Round the brush deck of a scrubbing robot hangs a 4 mm rubber skirt that keeps the water in. It must slide up and down by 30 mm as the brushes wear. This part guides it from outside, round one half of the deck.

Heights are above the floor, in mm; x and y are from the deck's centre.
- The deck measures 790 x 410, with corners of 125 radius; its top is at 96.
- Screws, M5, at height 82: at x = 40 and 235 on the front and back, and at y = ±50 on the side. Spacers 5 long hold the part off the deck's rim.
- With new brushes, the skirt's slots reach from 47.5 to 86.5.
- A side guard shares the two side screws.
- Dirty water, detergent, knocks; cleaners' hands touch it.
- 600 a year.

The band has to stay smooth and true, or the skirt jams. I cut it as a flat strip by laser, about 1.1 m long, and roll it to the deck's corners. Stainless 304 stands the dirty water, and a black powder coat covers it.

Standing 5 mm off the rim, it leaves the 4 mm rubber 1 mm of play. Its inner corner radius is therefore 130 mm, 5 more than the deck's. It reaches from 45 mm, just below the skirt's slots, up to the deck's top at 96 mm, so water can't run straight out through the slots.

A thickness of 1.5 mm is enough, since six screws hold it, all on its straight stretches. Their holes are 6 mm for M5, which allows for the scatter of rolling. Each end stops 1 mm short of the deck's middle, so that two like halves meet without clashing. Its upper and lower edges are broken by 0.3 mm for the hands that touch it.

The model, in CadQuery:

```python
"""Skirt band."""

import cadquery as cq

DECK_W = 790
DECK_L = 410
DECK_R = 125
DECK_TOP = 96
EDGE_BREAK = 0.3  # on long cut pieces
BAND_T = 1.5
SKIRT_SCREW_Z = 82
RIM_FOOT = 45
SKIRT_GAP = 5
SKIRT_XS, SKIRT_Y, STRIP_HOLE = (40, 235), 50, 6
SIDES = (-1, 1)


def deck_strip(out, thickness, z0, z1, hole):
    """A strip rolled round one half of the deck, its outer face so far outside the deck's edge."""
    x0, x1 = 1, DECK_W / 2 + out
    y1 = DECK_L / 2 + out
    outer = DECK_R + out
    inner = outer - thickness
    strip = (
        cq.Workplane("XY", origin=(0, 0, z0))
        .moveTo(x0, -y1)
        .lineTo(x1 - outer, -y1)
        .tangentArcPoint((outer, outer))
        .lineTo(x1, y1 - outer)
        .tangentArcPoint((-outer, outer))
        .lineTo(x0, y1)
        .lineTo(x0, y1 - thickness)
        .lineTo(x1 - outer, y1 - thickness)
        .tangentArcPoint((inner, -inner))
        .lineTo(x1 - thickness, outer - y1)
        .tangentArcPoint((-inner, -inner))
        .lineTo(x0, thickness - y1)
        .close()
        .extrude(z1 - z0)
    )
    front_back_holes = (
        cq.Workplane("XZ")
        .pushPoints([(x, SKIRT_SCREW_Z) for x in SKIRT_XS])
        .circle(hole / 2)
        .extrude(y1 + 1, both=True)
    )
    side_holes = (
        cq.Workplane("YZ")
        .pushPoints([(s * SKIRT_Y, SKIRT_SCREW_Z) for s in SIDES])
        .circle(hole / 2)
        .extrude(x1 + 1)
    )
    return strip.cut(front_back_holes).cut(side_holes)


blank = deck_strip(SKIRT_GAP + BAND_T, BAND_T, RIM_FOOT, DECK_TOP, STRIP_HOLE)

result = blank.faces("|Z").edges().chamfer(EDGE_BREAK)
```
